Each corner leg of a welding table bolts to a plate that closes the underside of the hollow top and passes up to 9.7 kN into its walls, at no more than half of yield. With the leg's axis as datum, two side walls 10 mm thick have their inner faces at +142.4 mm in x and y, with notches 255 mm long and 10 mm deep in their lower edges. Two ribs, also 10 mm thick, face the leg at −147.4 mm, with notches 21 mm wide and 10 mm deep at ±117.5 mm. The leg ends in a 172 mm square flange with four M12 bolts on a 127 mm square, driven from below into nuts with 14.8 mm round pilots. Grinding grit falls into this bay and must be brushed out, and a hand has to reach inside. Yearly need: 800.

The plate must bear upward on four walls yet stay open enough to clean. It is laser cut from 10 mm S355. I estimate about 140 N/mm² at full load, to be tested; S235 would miss the factor of two.

Tabs 254 mm long reach through the side walls' notches and carry on their roofs. A pocket 25 mm wide in each gives the weld a place. Toward the ribs, lugs 19 mm wide bear in the notches, and the edge beside them stands 1 mm clear as a root gap.

Openings 127 mm long start at the flange's edge on all four sides. At the side walls they are 46 mm wide and leave 10 mm of steel behind the weld pocket. At the ribs they run out to the rib face, about 61 mm, for a hand. Holes of 15.2 mm centre the nuts' pilots.

The model, in OpenSCAD:

```openscad
// Corner mounting plate. About the leg's axis; the aprons lie toward +x and +y. Nuts for bolts through the aprons go in, and grit is brushed out, by four openings.

$fn = 96;

IN = 25.4;
PLATE = 10; // top, aprons, ribs, mounting and end plates: levelled coil plate within 0.3, the stock nearest 3/8 in
BAY = 12 * IN; // rib pitch
TAB_SINK = 1; // the lugs end this far short of the ribs' far faces
WINDOW_R = 19;
MOUNT_TAB = 10 * IN; // a mounting plate's tab in the apron's lower edge,
MOUNT_POCKET = 25; // and the weld pocket in its middle
LUG_W = 19; // a mounting plate's lugs bear in notches of the ribs,
ROOT_GAP = 1; // and its edges stand clear for the weld
CLEAN_OUT_L = 5 * IN; // openings on all four sides of each corner leg
HEAD_PLATE = 172;
HEAD_SPAN = 5 * IN;
PILOT_HOLE = 15.2;
TAB_H = PLATE - TAB_SINK;
MOUNT_W = BAY - PLATE / 2 - ROOT_GAP; // from the apron's face to the rib
LUG_SPAN = MOUNT_TAB - LUG_W; // between the middles of the two lugs at each rib;
LUG_REACH = (BAY - PLATE) / 2 + TAB_H; // their tips from the leg's axis

hole_w = (BAY - HEAD_PLATE) / 2 - 2 * PLATE; // leaves one thickness behind the weld pocket

module at_sides(angles, r) {
    for (a = angles)
        rotate(a) translate([r, 0]) children();
}

module window(w, l) {
    offset(r = WINDOW_R)
        square([w - 2 * WINDOW_R, l - 2 * WINDOW_R], center = true);
}

linear_extrude(PLATE)
    difference() {
        union() {
            at_sides([0, 90], BAY / 2)
                translate([-MOUNT_W, -MOUNT_TAB / 2])
                    square([MOUNT_W, MOUNT_TAB]);
            at_sides([180, 270], LUG_REACH)
                for (y = [-1, 1] * LUG_SPAN / 2)
                    translate([-2 * PLATE, y - LUG_W / 2])
                        square([2 * PLATE, LUG_W]);
        }
        at_sides([0, 90], BAY / 2)
            square([2 * PLATE, MOUNT_POCKET], center = true);
        at_sides([0, 90], (HEAD_PLATE + hole_w) / 2) // for fingers and a spanner, at the aprons
            window(hole_w, CLEAN_OUT_L);
        at_sides([180, 270], (HEAD_PLATE + BAY) / 2) // for a hand, at the ribs
            window(BAY, CLEAN_OUT_L);
        for (x = [-1, 1] * HEAD_SPAN / 2, y = [-1, 1] * HEAD_SPAN / 2)
            translate([x, y]) circle(d = PILOT_HOLE);
    }
```
